- A bimetal strip in a breaker bends when overloaded. This part passes its movement to a latch, pulling the latch's tail toward the strip.
- Datum: the strip's free end and the face toward the latch. The strip is 6.4 mm wide.
- The tail is 1 mm thick and ends 5.4 mm beyond the strip. Its far face stands 6.3 mm above the datum face. It covers the base-side half of the strip's width.
- Cold, the part must clear the tail's far face by 0.5 mm. It then pulls with about 1 N.
- A magnet can also draw the tail 4.3 mm toward the strip, which must not hit this part.
- A braid is welded under the cover-side half of the strip's last 4 mm. Electrodes need both faces there, and the braid fills that side beyond the end.
- A case rib stands 8 mm beyond the strip's end.
- The strip reaches 120 °C at a trip and far more in a short circuit.
- Yearly need: 1,200,000.

The latch's tail has to be caught from its far side, so the part wraps round the tail's end as a C. It is folded from 0.8 mm stainless steel 304 in a progressive die. Stainless steel spot welds to the strip and needs no plating, which the weld and the heat would spoil.

It is 3.2 mm wide, half the strip, so the braid and its electrodes keep the other half. The foot is 12 mm long: 5 mm lies on the strip for the weld and 7 mm reaches beyond it, ending 1 mm short of the case rib.

The lip's underside is 6.8 mm above the strip, which sets the 0.5 mm gap. The lip is 4.2 mm long and overlaps the tail by 2.6 mm.

Between foot and lip 6.0 mm is free. The gap, the tail and its magnetic stroke need 0.5 + 1.0 + 4.3 = 5.8 mm, so the tail just clears the foot.

The hook itself gives only about 0.005 mm per newton, so it takes nothing noticeable from the 0.5 mm gap.

CAD program (build123d, mm):

```python
"""Bimetal hook.

The origin is at the back of the C, 7 mm beyond the strip's free end, on the strip's face toward the latch and midway across the hook.
X runs toward the strip's fixed end, Y toward the latch, Z toward the cover. LATCH_AT, LATCH_TOP, BIMETAL_Y and HOOK_AT are places in the case.
"""

from build123d import *

LATCH_AT = Vector(54, 33.8)
LATCH_T = 1.0
LATCH_TOP = LATCH_AT.Y + LATCH_T / 2
BIMETAL_Y = 26.5
BIMETAL_W, BIMETAL_T = 6.4, 1.5  # strip of 0.50 (30 A) or 0.33 (40 A) microohm metres: it trips at 120 C, from 125 % of the rating
HOOK_T, HOOK_W, HOOK_FOOT, HOOK_GAP = 0.8, BIMETAL_W / 2, 12, 0.5  # the gap over the latch as calibrated
HOOK_AT = Vector(11.2, BIMETAL_Y + BIMETAL_T, -HOOK_W / 2)


def strip(points, thickness, radius):
    """The section of a bent strip about its middle line."""
    with BuildSketch() as sketch:
        with BuildLine():
            FilletPolyline(*points, radius=radius + thickness / 2)
        trace(line_width=thickness)
    return sketch.sketch


# Welded by its long foot beside the braid, so that it carries no current; its lip lies over the latch's tail
mid, lip = HOOK_T / 2, LATCH_TOP + HOOK_GAP - HOOK_AT.Y + HOOK_T / 2
with BuildPart() as hook:
    extrude(strip([(HOOK_FOOT, mid), (mid, mid), (mid, lip), (4.2, lip)], HOOK_T, HOOK_T), HOOK_W / 2, both=True)

result = hook.part
```
